This is the fixed end of a door security chain: a plate on the door frame. Datum: the midpoint between the staple's legs, on the plate's front face.

The staple's legs are 3.2 mm wire, 10 mm apart on a level line, and end 3 mm behind the face. Through them the chain pulls with 500 N, 7 mm above the face, sideways and 35° outward.

Above the staple, the chain's slider must park and hang by its own weight. Its foot is 10.5 mm across and reaches 3.5 mm behind the face, its neck is 7.75 mm across and 1.9 mm long between foot and collar, and its collar is 13 mm across.

The face lies level with the door's plate, 7.5 mm off the wood. No recess is cut. The frame gives 70 × 25 mm. Screws are 4 mm countersunk with 8 mm, 90° heads. Expect damp air, and 100,000 plates a year.

Foot and staple both need depth behind the face, and the frame gets no recess. A tray drawn from 1.6 mm stainless 304 gives that depth with its rims on the wood. It is 62 × 22 mm, inside the room on the frame.

The slider parks in a keyhole: an 11 mm hole, centred 32.5 mm above the staple, from which an 8 mm slot drops 9 mm. The foot goes in at the top and falls behind the slot's edges, 1.25 mm of lip on each side.

The two screws sit 11.5 mm above and 10.5 mm below the staple, so the pull comes between them. The upper one also stays clear of the parked foot. Their seats are pressed dimples, because a cut countersink would be 1.85 mm deep in 1.6 mm sheet.

Holes of 3.3 mm take the staple's legs, which are welded from behind. Passivation follows the weld.

The part in FreeCAD (millimetres):

```python
"""Frame plate."""

import math
import FreeCAD as App
import Part
from FreeCAD import Vector

SHEET = 1.6
PLATE_W, PLATE_H = 22, 7.5
CORNER_R, EDGE_R = 5.5, 2.5
SCREW_D, SINK_D = 4.5, 8.2  # for 4 mm countersunk wood screws with 90 degree heads
SCREW_END = 9
DIMPLE_H = 1.8
ENTRY_D, SLOT_W = 11, 8
FRAME_L = 62
KEYHOLE_AT, PARK_DROP, STAPLE_AT = 10, 9, 42.5
FRAME_SCREWS = (FRAME_L / 2, FRAME_L - SCREW_END)
STAPLE_D = 3.2
STAPLE_SPAN = 10
STAPLE_HOLE = STAPLE_D + 0.1


def dimple_mouth(inset):
    """A dimple's radius where it leaves the tray's face, or the back of that face."""
    return SINK_D / 2 + inset * math.tan(math.pi / 8)


def tray_form(length, screws, inset=0):
    """A tray's outside as a solid, or its inside, one sheet further in; the rim lies on z = 0 and the top end on y = 0."""
    height = PLATE_H - inset
    form = Part.makeBox(
        PLATE_W - 2 * inset,
        length - 2 * inset,
        height,
        Vector(-PLATE_W / 2 + inset, -length + inset, 0),
    )
    uprights = [e for e in form.Edges if e.BoundBox.ZLength > height / 2]
    form = form.makeFillet(CORNER_R - inset, uprights)
    top_edges = [e for e in form.Edges if e.BoundBox.ZMin > height - 0.01]
    form = form.makeFillet(EDGE_R - inset, top_edges)
    mouth = dimple_mouth(inset)
    for at in screws:
        bottom = Vector(0, -at, height - DIMPLE_H)
        form = form.cut(Part.makeCone(mouth - DIMPLE_H, mouth, DIMPLE_H, bottom))
    return form


def tray(length, screws):
    """A drawn tray with a pierced dimple for each screw."""
    form = tray_form(length, screws).cut(tray_form(length, screws, SHEET))
    for at in screws:
        form = form.cut(Part.makeCylinder(SCREW_D / 2, PLATE_H, Vector(0, -at, 0)))
    return form


def keyhole(at, length):
    """The entry hole with the slot that runs down from it."""
    entry = Part.makeCylinder(ENTRY_D / 2, PLATE_H, Vector(0, -at, 0))
    slot = Part.makeBox(SLOT_W, length, PLATE_H, Vector(-SLOT_W / 2, -at - length, 0))
    slot_end = Part.makeCylinder(SLOT_W / 2, PLATE_H, Vector(0, -at - length, 0))
    return entry.multiFuse([slot, slot_end]).removeSplitter()


staple_holes = [
    Part.makeCylinder(STAPLE_HOLE / 2, PLATE_H, Vector(x, -STAPLE_AT, 0))
    for x in (-STAPLE_SPAN / 2, STAPLE_SPAN / 2)
]

plate = tray(FRAME_L, FRAME_SCREWS).cut(keyhole(KEYHOLE_AT, PARK_DROP))
for hole in staple_holes:
    plate = plate.cut(hole)

result = plate.removeSplitter()
Part.show(result)
```
